- Red upper cover of a 66 g camera quadcopter. It hides the openings in the frame's roof on both sides of a white spine.
- Datum: roof plane z = 0, x forward from the middle of the rotors.
- Spine: 6.9 mm to each side up to x = 14, narrowing to 5.9 at x = 24.6, ending at 25.7. A mould mark 3 wide and 0.8 high may stand out at its left foot, x = 0.
- Fixing points for 1.4 x 4 screws: posts at (-25, ±17.7), tops at z = 0, with 1.1 mm holes; a shelf at (31.5, 0), top at z = -5, screwed from below.
- Frame's nose: falls to z = -3.4 at x = 31; flanks at y = ±15.4.
- Frame's body behind it: flanks at y = ±16.2 up to x = 28. A brace about 1.7 mm thick runs from (26.8, ±15.6) out to (45.2, ±37.8), its top falling from z = -0.8 to -9.8.
- Headlights, 2.6 mm across, at y = ±10.4, z = -5.6, stay uncovered.
- Propeller blades sweep 4.8 mm above the roof, within 30 mm of (±41, ±41).
- 30,000 a year; dry use, knocks, scratches.

The colour has to outlast scratches, so I mould the cover in red ABS rather than paint it. It is a horseshoe: two bands beside the spine, joined at the nose. The wall is 1.1 mm, and the mould parts along the rim. About 0.2 mm stays free beside the spine, and a notch in the left band's foot clears the mould mark.

The rear posts stand outside the body, so each band has a round ear, 4.8 mm across. Its top is 2.6 mm above the roof, which leaves about 2.2 mm under the blades. The screw head sinks into a 3 mm recess. At the nose a boss reaches down to the shelf and takes its screw from below, so no head shows in front.

The front rim stays at z = -3.7, clear of the headlights. Two cheeks hang lower, outside the flanks of the frame's nose and just ahead of the braces. Only about 0.15 mm is free at the braces, so I check on the first mouldings that they don't touch. The nose panel lies 0.2 mm under the bands.

The part in FreeCAD (millimetres):

```python
"""Canopy. The frame's roof plane, z = 0 in the brief, is at z = 36 here; +y is the left side."""

import math
import FreeCAD as App
import Part
from FreeCAD import Vector

WALL = 1.0
DRAFT = 0.7
SHUT_OFF = 3  # the lean of edges along which the halves of a mould shut on each other
INSIDE_R = 0.5
GATE_ROOM = 0.6  # free round the vestige of a gate
PILOT_D, CLEAR_D, HEAD_ROOM_D, BOSS_D = 1.1, 1.6, 3.0, 3.2
PILOT_DEPTH = 4.0
LEAD_IN = 0.3
FRAME_BOTTOM = 22
ROOF = 36
NOSE_TOP = 32.6
EAR_X, EAR_Y, EAR_D, EAR_TOP, EAR_SEAT = -25, 17.7, 4.8, 38.6, 37.2
SHELF_Z = 30
NOSE_SCREW_X = 31.5
CANOPY_SIDE, CANOPY_WALL, SHOULDER_R = 16.7, 1.1, 1.1
CANOPY_ROWS = [(-30, 38.8, 37.9), (-19, 39.7, 38.1), (-8, 40.8, 38.4), (3, 41.4, 38.7), (14, 41.1, 38.7), (23, 39.2, 38.2), (31, 36.7, 35.8), (40, 32.8, 31.9)]
CANOPY_PLAN = [(25.9, 0, 0), (24.8, 6.1, 0), (14, 7.1, 40), (-7, 7.2, 40), (-21.8, 8.4, 1.4), (-27.4, CANOPY_SIDE, 1.4), (33.1, CANOPY_SIDE, 2.5), (37.8, 0, 6)]
CHEEK_BOTTOM = 28.3
NOSE_PANEL, NOSE_PANEL_DEPTH = [(22, 5.4), (26.4, 6.6, 1), (32.5, 16.2), (42, 16.2)], 0.2
CANOPY_EDGE = [(26.2, ROOF), (28.9, 35.3), (29.3, CHEEK_BOTTOM), (31, CHEEK_BOTTOM), (33, 32.3)]
HUMP_PLAN = [(-9.8, 6.9, 0), (14, 6.9, 40), (24.6, 5.9, 0), (25.7, 0, 0)]
SPINE_GATE_X, SPINE_GATE = 0, (3, 0.8)  # at the foot of the left skirt: width and height
FAR = 80
HANDS = (1, -1)
ORIGIN, X_AXIS, Y_AXIS, Z_AXIS = Vector(0, 0, 0), Vector(1, 0, 0), Vector(0, 1, 0), Vector(0, 0, 1)


def rounded(corners, z=0.0, grow=0.0):
    """The corners of an outline at height z: start, middle and end of each arc, its centre and its turn in degrees."""
    points = [Vector(c[0], c[1], 0) for c in corners]
    radii = [c[2] if len(c) > 2 else 0 for c in corners]
    if sum(a.cross(b).z for a, b in zip(points, points[1:] + points[:1])) < 0:
        points, radii = points[::-1], radii[::-1]
    arcs = []
    for k, point in enumerate(points):
        a = (point - points[k - 1]).normalize()
        b = (points[(k + 1) % len(points)] - point).normalize()
        moved = point + Vector(a.y + b.y, -a.x - b.x, 0) * (grow / (1 + a.dot(b))) + Vector(0, 0, z)
        if not radii[k]:
            arcs.append((moved, moved, moved, moved, 0))
            continue
        turn = math.atan2(a.cross(b).z, a.dot(b))
        radius = max(radii[k] + math.copysign(1, turn) * grow, 0.3)
        reach = radius * math.tan(abs(turn) / 2)
        inward = (b - a).normalize()
        centre = moved + inward * (radius / math.cos(turn / 2))
        arcs.append((moved - a * reach, centre - inward * radius, moved + b * reach, centre, math.degrees(turn)))
    return arcs


def outline(arcs):
    """The closed wire through rounded corners."""
    edges = []
    for (start, middle, end, _, turn), following in zip(arcs, arcs[1:] + arcs[:1]):
        if turn:
            edges.append(Part.Arc(start, middle, end).toShape())
        edges.append(Part.makeLine(end, following[0]))
    return Part.Wire(edges)


def both_sides(half):
    return [*half, *[(c[0], -c[1], *c[2:]) for c in half[::-1] if c[1]]]


def rectangle(u0, u1, v0, v1, radius=0):
    return [(u0, v0, radius), (u1, v0, radius), (u1, v1, radius), (u0, v1, radius)]


def block(corners, wide, narrow, lean=DRAFT, grow=0.0):
    """The outline at height wide, drafted in toward height narrow."""
    first = rounded(corners, wide, grow)
    last = rounded(corners, narrow, grow - abs(narrow - wide) * math.tan(math.radians(lean)))
    faces = [Part.Face(outline(first)), Part.Face(outline(last))]
    for k in range(len(first)):
        start, _, end, centre, turn = first[k - 1]
        if turn:
            faces.append(Part.makeLine(start, last[k - 1][0]).revolve(centre, Z_AXIS, turn).Faces[0])
        faces.append(Part.Face(Part.makePolygon([end, first[k][0], last[k][0], last[k - 1][2], end])))
    return Part.makeSolid(Part.makeShell(faces))


def boss(x, y, d, wide, narrow, lean=DRAFT):
    """A round boss or core pin, d across at height wide."""
    height = abs(narrow - wide)
    seat, way = Vector(x, y, wide), Vector(0, 0, narrow - wide)
    if not lean:
        return Part.makeCylinder(d / 2, height, seat, way)
    return Part.makeCone(d / 2, d / 2 - height * math.tan(math.radians(lean)), height, seat, way)


def upright(profile):
    """The face of a profile (x, z), at y = 0."""
    return Part.Face(outline(rounded(profile)).rotated(ORIGIN, X_AXIS, 90))


def across(profile, y0=-FAR, y1=FAR):
    """A side view (x, z), extruded from y0 to y1."""
    return upright(profile).translated(Vector(0, y0, 0)).extrude(Vector(0, y1 - y0, 0))


def turned(profile):
    """A half section (r, z), revolved about z."""
    return upright(profile).revolve(ORIGIN, Z_AXIS, 360)


def pilot(x, y, mouth, way, depth=PILOT_DEPTH):
    """The cored hole of a thread-forming screw, with its lead-in."""
    r = PILOT_D / 2
    return turned([(0, 0), (r + 0.15, 0), (r, way * LEAD_IN), (r, way * depth), (0, way * depth)]).translated(Vector(x, y, mouth))


def pair(shape):
    return [shape, shape.mirror(ORIGIN, Y_AXIS)]


def crown(rows, half_width, drop=0.0):
    """A body under a curved top: one arc across."""
    sections = []
    for x, middle, side in rows:
        top, edge = middle - drop, side - drop
        left, right = Vector(x, half_width, edge), Vector(x, -half_width, edge)
        sides = Part.makePolygon([right, Vector(x, -half_width, FRAME_BOTTOM), Vector(x, half_width, FRAME_BOTTOM), left])
        arc = Part.Arc(left, Vector(x, 0, top), right).toShape()
        sections.append(Part.Wire([*sides.Edges, arc]))
    return Part.makeLoft(sections, True, False, False, 8)


def under_canopy():
    """All that lies under the canopy's rim."""
    return across([(-FAR, 0), (-FAR, ROOF), *CANOPY_EDGE, (FAR, CANOPY_EDGE[-1][1]), (FAR, 0)])


def canopy_body(inset=0.0):
    """The horseshoe of two bands and the nose; with an inset, the room in it."""
    plan = [(x, y, r and max(r, inset + INSIDE_R + 0.2 if inset else 0)) for x, y, r in CANOPY_PLAN]
    under_panel = lambda x: NOSE_PANEL_DEPTH if inset and x > NOSE_PANEL[0][0] else 0
    rows = [(x, middle - under_panel(x), side - under_panel(x)) for x, middle, side in CANOPY_ROWS]
    body = block(both_sides(plan), CHEEK_BOTTOM - 1, 44, 0.6, 0.08 - inset)
    body = body.common(crown(rows, CANOPY_SIDE + 0.5, inset)).Solids[0]
    top = max(body.Faces, key=lambda f: f.CenterOfMass.z)
    return body.makeFillet(INSIDE_R if inset else SHOULDER_R, top.Edges)


def gate_relief():
    """A notch in the foot of the left band's inner wall, for the vestige of the spine's gate."""
    half, y = SPINE_GATE[0] / 2 + GATE_ROOM, HUMP_PLAN[0][1]
    return block(rectangle(SPINE_GATE_X - half, SPINE_GATE_X + half, y - GATE_ROOM, y + 2 * CANOPY_WALL), ROOF + SPINE_GATE[1] + GATE_ROOM, ROOF - 1, -SHUT_OFF)


def make_canopy():
    canopy = canopy_body()
    canopy = canopy.cut(canopy_body(CANOPY_WALL))
    canopy = canopy.cut(under_canopy())
    canopy = canopy.cut(gate_relief())
    # The nose's panel lies a step under the two bands
    canopy = canopy.cut(block(both_sides(NOSE_PANEL), 44, NOSE_TOP).cut(crown(CANOPY_ROWS, CANOPY_SIDE + 0.5, NOSE_PANEL_DEPTH)))
    ear = turned([(0, ROOF), (EAR_D / 2, ROOF), (EAR_D / 2 - 0.04, EAR_TOP, 0.4), (0, EAR_TOP)])
    for hand in HANDS:
        # The ear's seam is buried in the band's wall
        canopy = canopy.fuse(ear.rotated(ORIGIN, Z_AXIS, -58 * hand).translated(Vector(EAR_X, hand * EAR_Y, 0)))
    canopy = canopy.fuse(boss(NOSE_SCREW_X, 0, BOSS_D + 0.1, ROOF + 1, SHELF_Z + WALL).common(crown(CANOPY_ROWS, CANOPY_SIDE + 0.5, CANOPY_WALL / 2)))
    canopy = canopy.removeSplitter()
    for hole in [*pair(boss(EAR_X, EAR_Y, HEAD_ROOM_D, EAR_SEAT, EAR_TOP + 1, 0)), *pair(boss(EAR_X, EAR_Y, CLEAR_D, ROOF, EAR_SEAT, 0)), pilot(NOSE_SCREW_X, 0, SHELF_Z + WALL, 1)]:
        canopy = canopy.cut(hole)
    return canopy


result = make_canopy()
Part.show(result)
```
